People lead a robot by a hollow handle beside its tool flange. The handle has two halves; this is the flange-side one, and it carries the handle. The datum is the collar's axis and the parting plane, positive toward the flange.

- Collar: 88 across, M3 threads at −6 and −16 on the handle's centreline.
- The tool flange has a shoulder, 88 across, at +11; stay behind it.
- Other half: outline at the parting 92 wide at 18 from the axis, 58 wide at 84. It has screw bosses at ±13, 72 out, for 2.9 tapping screws put in from this side. Inside, its roof is about 26 deep at the collar and 10 at the tip.
- An enabling key on each slanted side, centred 58 out on the parting; cap 27 × 14, body 23.8 × 10.8.
- Pull at the tip: 100 N, any direction.
- Pleasant to hold; 2,000 a year.

The load path comes first. This shell is only 11 deep, but 100 N at the tip makes 4 Nm at the collar. So a tab 13 wide reaches from the floor through the parting to −20 and takes both M3 screws. When the tip is pulled along the collar's axis, one screw takes about 260 N in the worse direction, or 18 MPa under its head, which PC-ABS bears.

Two ribs, 1.6 thick, run from the tab to the tip wall and carry the pull there. They slope away toward the tip, to stay under the other half's roof.

The form is a thin shell with bosses, so I mould it with walls of about 2.2. The side walls lean a little, and the rim toward the flange is bevelled for the fingers. Two towers with sunk recesses take the tapping screws. Each key opening, 24 × 11, is split at the parting, so this half has only an open notch. The seat on the collar is 88.1 across.

The model, in build123d:

```python
"""Grip bottom. z runs along the collar's axis toward the flange, with the parting plane at z = 89; y points to the handle's tip."""

from functools import cache
from math import radians, tan
from typing import NamedTuple
from build123d import *

WRIST_RADIUS = 44
CLEAR = {2.5: 2.9, 3: 3.4, 4: 4.5, 5: 5.5, 6: 6.6, 8: 9}
FLANGE_BACK = 100
GRIP_ROOT = (46, 18)
GRIP_TIP = (29, 84)
GRIP_SPLIT = 89
GRIP_TOP = 61
GRIP_SCREWS, GRIP_MOUNTS, GRIP_TAB, TAB_WIDTH, GRIP_RIB = ((-13, 72), (13, 72)), (73, 83), 47, 13, 1.6
SIDE_KEY = (27, 14)
SIDE_KEY_Y = 58
SKIN = 2.2  # moulded shells
Y = Vector(0, 1, 0)
Z = Vector(0, 0, 1)


def rod(start, way, dia, length, draft=0):
    """A cylinder, or a cone that widens by draft."""
    plane = Plane(start, z_dir=way)
    return Solid.make_cone(dia / 2, dia / 2 + length * tan(radians(draft)), length, plane) if draft else Solid.make_cylinder(dia / 2, length, plane)


def prism(plane, corners, length, radius=0):
    """An outline on a plane, extruded along its normal."""
    with BuildPart() as part:
        with BuildSketch(plane) as outline:
            Polygon(*corners, align=None)
            if radius:
                fillet(outline.vertices(), radius)
        extrude(amount=length, dir=plane.z_dir)
    return part.part.solid()


def both_sides(points):
    """Points (x, y) and their mirror images, in order round an outline."""
    return [*points, *((x, -y) for x, y in reversed(points))]


class Moulding(NamedTuple):
    """A hollow half: what lies in outside and in upper (beyond the parting), less the room."""

    outside: Solid
    room: Solid
    upper: Solid


def hollowed(body):
    with BuildPart() as part:
        add(body.outside)
        add(body.upper, mode=Mode.INTERSECT)
        add(body.room, mode=Mode.SUBTRACT)
    return part.part


def beyond(way, start=(0, 0, 0)):
    return Solid.make_box(900, 900, 400, Plane(start, z_dir=way).shift_origin(Plane(start, z_dir=way).from_local_coords((-450, -450, 0))))


def drilled(blank, *holes):
    with BuildPart() as part:
        add(blank)
        for group in (group for group in holes if group != []):
            add(group, mode=Mode.SUBTRACT)
    return part.part


GRIP_SLANT = Vector(GRIP_TIP[1] - GRIP_ROOT[1], GRIP_ROOT[0] - GRIP_TIP[0], 0).normalized()
GRIP_BORE = 2 * WRIST_RADIUS + 0.1


def side_key_plane(side):
    x = GRIP_ROOT[0] - (SIDE_KEY_Y - GRIP_ROOT[1]) * GRIP_SLANT.Y / GRIP_SLANT.X
    normal = Vector(side * GRIP_SLANT.X, GRIP_SLANT.Y, 0)
    return Plane((side * x, SIDE_KEY_Y, GRIP_SPLIT), Z.cross(normal), normal)


def grip_loft(rows):
    """Outlines (z, root, tip, inset), ruled."""
    with BuildPart() as part:
        for z, root, tip, inset in rows:
            with BuildSketch(Plane.XY.offset(z)) as outline:
                Polygon(*((x, y) for y, x in both_sides(((root[1] + inset, root[0] - 1.3 * inset), (tip[1] - inset, tip[0] - 0.8 * inset)))), align=None)
                fillet(outline.vertices().group_by(Axis.Y)[-1], 8 - inset / 2)
                fillet(outline.vertices().group_by(Axis.Y)[0], 2)
        loft(ruled=True)
    return part.part.solid()


def key_block(plane, size, start, end, grow=0):
    with BuildPart() as block:
        with BuildSketch(plane.offset(start)):
            RectangleRounded(size[0] + 2 * grow, size[1] + 2 * grow, size[1] / 2.5 + grow)
        extrude(amount=end - start)
    return block.part.solid()


def side_key_openings():
    return [key_block(side_key_plane(side), SIDE_KEY, -4, 2, -1.5) for side in (1, -1)]


def grip_seat():
    """The face on the collar, and the holes in the tab."""
    return rod(Z * GRIP_TOP, Z, GRIP_BORE, 50).fuse(*(rod((0, WRIST_RADIUS - 1, z), Y, CLEAR[3], GRIP_TAB - WRIST_RADIUS + 2) for z in GRIP_MOUNTS))


@cache
def grip_bottom_body():
    outside = grip_loft(((GRIP_SPLIT - 1, GRIP_ROOT, GRIP_TIP, -0.1), (FLANGE_BACK - 2, GRIP_ROOT, GRIP_TIP, 0.6), (FLANGE_BACK, GRIP_ROOT, GRIP_TIP, 2.2)))
    room = grip_loft(((GRIP_SPLIT - 2, GRIP_ROOT, GRIP_TIP, SKIN - 0.2), (FLANGE_BACK - SKIN, GRIP_ROOT, GRIP_TIP, SKIN + 0.6)))
    towers = [rod((x, y, GRIP_SPLIT), Z, 9, 12, 1) for x, y in GRIP_SCREWS]
    recesses = [rod((x, y, GRIP_SPLIT + 2.5), Z, 6, 12, 1).fuse(rod((x, y, GRIP_SPLIT - 1), Z, 3.2, 4, 1.5)) for x, y in GRIP_SCREWS]
    floor, top, tip, middle = FLANGE_BACK - 1, GRIP_MOUNTS[0] - 4, GRIP_TIP[1] - 1.7, (Align.CENTER, Align.MIN)
    slope = prism(Plane.YZ.offset(-TAB_WIDTH), ((GRIP_TAB + 1, top), (GRIP_TAB + 15, GRIP_SPLIT), (tip + 1, GRIP_SPLIT), (tip + 1, top - 1), (GRIP_TAB + 1, top - 1)), 2 * TAB_WIDTH)
    with BuildPart() as tab:  # screwed to the collar, with two ribs that carry a hand's pull from the tip
        with BuildSketch(Plane.XY.offset(floor)):
            with Locations((0, GRIP_TAB - 8)):
                Rectangle(TAB_WIDTH, tip - GRIP_TAB + 8, align=middle)
            with Locations((0, GRIP_TAB + 0.3)):
                Rectangle(TAB_WIDTH - 2 * GRIP_RIB, tip, align=middle, mode=Mode.SUBTRACT)
        extrude(amount=top - floor, taper=0.6)
        add(slope, mode=Mode.SUBTRACT)
    return Moulding(outside.cut(*recesses).fuse(tab.part), room.cut(*towers, tab.part).fuse(*side_key_openings()), beyond(Z, Z * GRIP_SPLIT).fuse(tab.part))


result = drilled(hollowed(grip_bottom_body()), grip_seat())
```
